Two ball bearings, 8 x 19 x 6 mm, carry each crank spindle of a laboratory shaker at up to 1,200 rpm, and their inner rings must be kept apart. The outer rings are pressed in from both ends against a lip 6.0 mm long with a 16 mm bore; the inner rings, 11.5 mm across their faces, slide on a 7.98 mm journal and are closed up lightly by a pulley after the second bearing is in. The part between them turns with the shaft, must touch neither shields nor lip, and must never let the pressing force pass through the balls; 4,500 are needed a year.

The length decides whether this part works. If it were longer than the 6.0 mm lip, the second bearing's inner ring would land on it before the outer ring reached its seat, and the press would load the balls. I make it 5.9 mm, so the outer rings always seat first. The pulley is pushed up by hand only, which takes up the bearings' end play, some hundredths of a millimetre. Whatever is left of the 0.1 mm stays open, as forcing it shut would load the balls. So at 5.9 mm the part lies loose between the inner rings and does not yet keep them apart. It must grow to 5.98 mm, ±0.01, with the lip held to 6.00 to 6.02 mm: that leaves a gap of 0.01 to 0.05 mm, about what the end play takes up, and the outer rings still seat first.

A plain ring is enough. Its 11 mm outside stays 0.25 mm inside the edge of the inner ring's face, clear of the shield, and 2.5 mm from the lip. The 8.2 mm bore slides freely over the journal, because the bearings do the centring.

It is turned from 303 stainless bar and parted off in one chucking, which keeps both ends square to the bore.

CAD program (build123d, mm):

```python
"""Bearing spacer."""

from build123d import *

RACE_W = 6
BARREL_H = 18
SLEEVE_D, SLEEVE_BORE, SLEEVE_L = 11, 8.2, BARREL_H - 2 * RACE_W - 0.1  # between the inner rings, shorter than the lip so that the outer rings seat first


def turned(*points):
    """A solid of revolution about z, from its (radius, z) outline."""
    with BuildPart() as body:
        with BuildSketch(Plane.XZ):
            Polygon(*points, align=None)
        revolve(axis=Axis.Z)
    return body.part


outside = SLEEVE_D
bore = SLEEVE_BORE
height = SLEEVE_L

result = turned((bore / 2, 0), (outside / 2, 0), (outside / 2, height), (bore / 2, height))
```
